- Gives a socket contact its grip on the plug pin, for the life of the socket.
- It sits in a groove 7.8 mm in diameter and 5.4 mm wide, round four slit brass fingers. The fingers are 8.4 mm across beside the groove.
- The plastic tube round the contact has a bore of 9.1 mm there, and the fingers must still spread.
- Unsprung, the fingers' bore is 5.95 mm. It must hold a 5.8 mm gauge pin against 5 N and accept a 6 mm pin.
- It is fitted over the contact's front end, before the contact enters its tube.
- Warm from 32 A, sometimes damp. 200,000 a year.

The fingers are 0.15 mm too wide for the gauge, so the band must press them inward even with no pin in place. At a friction of 0.35, holding 5 N takes 5 / 0.35 = 14 N in all, or about 3.6 N a finger. Bending the brass in by 0.075 mm a side takes force too: a finger's second moment of area is about 0.86 mm⁴ and the band presses it 18.3 mm from the root of its slit, so 3 × 97,000 × 0.86 / 18.3³ × 0.075 = 3.1 N. On the gauge the band must therefore press with about 6.7 N a finger, or 27 N in all. Spread evenly, that stresses the strip to about 460 MPa, which spring-temper stainless bears.

Stainless spring steel keeps its force when warm better than brass and does not rust. Strip 0.3 mm thick lies flush with the 8.4 mm fingers, leaving the tube's clearance for them to spread. A 5.0 mm width fits the groove with 0.4 mm to spare.

The band wraps 320° and ends in short flats, with an opening of about 1.5 mm, so it can spring over the contact's nose. It is curled tighter than it sits, which provides the preload. A multi-slide cuts and curls it from strip in one run. The curl should be set on the first contacts by gauge.

CAD program (build123d, mm):

```python
"""Phase band, drawn as it sits in the groove; it is made with a tighter curl."""

from build123d import *

PHASE_PIN = 6.0
MOUTH_Y, PLUG_DEPTH = 71.5, 45.2
FLOOR_Y = MOUTH_Y - PLUG_DEPTH
TAIL_Y = 2.5
END_FLOAT = 0.4
BAND_W = 5.0
BAND_FLAT = 0.6
BAND_CURL = 320.0


class Contact:
    """Sizes of a sleeve and of its tube, from the plug's pin."""

    def __init__(self, pin, length, entry, bore_offset, band_t, band_preload):
        self.length, self.entry, self.wire_mouth = length, entry, entry + 0.6
        self.bore_offset = bore_offset  # of the wire's hole in the contact's tail, away from the screw that clamps the wire
        self.band_t, self.band_preload = band_t, band_preload  # the band closes the fingers on the IEC 60309-2 gauge, 0.2 under the pin
        self.tail, self.fingers, self.groove, self.nose = pin + 2.8, pin + 2.4, pin + 2.4 - 2 * band_t, pin + 1.4
        self.throat, self.relief, self.lip = pin - 0.05, pin + 0.2, pin + 0.8
        self.depth = TAIL_Y + length - FLOOR_Y + 1.5
        self.slit = self.depth - 1
        self.lip_y = TAIL_Y + length + END_FLOAT
        self.tube_bore, self.tube = pin + 4, pin + 6


PHASE = Contact(PHASE_PIN, length=46.0, entry=5.6, bore_offset=0.85, band_t=0.3, band_preload=20.0)
kind = PHASE

r = kind.groove / 2
with BuildPart() as band:
    with BuildSketch(Plane.XZ), Locations((r, 0)):
        Rectangle(kind.band_t, BAND_W, align=Align.MIN)
    revolve(revolution_arc=BAND_CURL)
    with Locations(Pos(r, -BAND_FLAT), Rot(Z=BAND_CURL) * Pos(r, 0)):
        Box(kind.band_t, BAND_FLAT, BAND_W, align=Align.MIN)

result = band.part
```
